Please design the cover for the service opening in the robot's plastic hood. Under it lie the circuit boards; technicians open it for repairs. Take the hood's centre as datum, x across and y forward, in the plane of the opening. The corners are at x ±58, y 102; x ±119, y 16; x ±119, y -104; and x ±62, y -130. A flat seat 10 mm wide runs round the opening, 3 mm above the hood. Bosses can go anywhere under it.

A lidar head, 46 mm in diameter, stands up through the cover at x 0, y 77. The opening falls 4.5 degrees to the rear, but the head stands plumb, and its y is measured level. It must not touch.

A deck above takes most spills, but drips will reach this part. Someone may press on it with 50 N. Leads run 5 mm below, so it may sag 3 mm at most. We need 3,000 a year.

A flat plate does this job, so there is nothing to bend: 1.52 mm 5052-H32 sheet, laser-cut and painted against drips.

The outline follows the opening 10 mm further out and so covers the whole seat, 258 x 252 mm overall. Six 4.5 mm holes take 3.5 mm tapping screws. They lie 5 mm in from the edge, in the middle of the seat, with one pair on the front slopes, one at the sides and one at the rear.

For stiffness I treat the plate as 238 x 232 mm, supported all round and without its hole. A press of 50 N in the middle then bends it about 1.4 mm, half of what is allowed.

The lidar's hole is 50 mm, which leaves 2 mm of air at the head's sides. As the cover slopes and the head is plumb, there is 1.6 mm in front of it and 2.2 mm behind. That gap is open to a direct splash; the part relies on the deck there.

CAD program (OpenSCAD, mm):

```openscad
// Hatch.

$fn = 96;

HOOD_SLOPE = 4.5;  // the hood's top, falling to the rear
HATCH = [[58, 102, 8], [119, 16, 12], [119, -104, 10], [62, -130, 10]];  // x, y, corner radius
HATCH_LAP = 10;
HATCH_SCREWS = [[84, 74], [124, -60], [50, -135]];
LIDAR_Y = 77;
LIDAR_HEAD = 46;
THIN = 1.52;
SIDES = [1, -1];
eps = 0.01;

function unit(v) = v / norm(v);

function xy(p) = [p[0], p[1]];

// An outline from its right half.
function both(half) = [
    each half,
    for (i = [len(half) - 1 : -1 : 0]) [-half[i][0], half[i][1], half[i][2]]
];

// The centre of the rounding of radius r at corner b, between neighbours a and c.
function centre(a, b, c, r) =
    let (u = unit(a - b), v = unit(c - b))
    b + (u + v) * r / abs(cross(u, v));

// A convex outline through corners [x, y, radius], moved outward by lap.
module outline(points, lap = 0) {
    n = len(points);
    hull()
        for (i = [0 : n - 1])
            translate(centre(xy(points[(i + n - 1) % n]), xy(points[i]), xy(points[(i + 1) % n]), points[i][2]))
                circle(r = points[i][2] + lap);
}

module hole(at, d) {
    translate([at[0], at[1], -eps])
        cylinder(d = d, h = THIN + 2 * eps);
}

module hatch() {
    difference() {
        linear_extrude(THIN)
            outline(both(HATCH), HATCH_LAP);

        hole([0, LIDAR_Y / cos(HOOD_SLOPE)], LIDAR_HEAD + 4);

        for (s = SIDES, p = HATCH_SCREWS)
            hole([s * p[0], p[1]], 4.5);
    }
}

hatch();
```
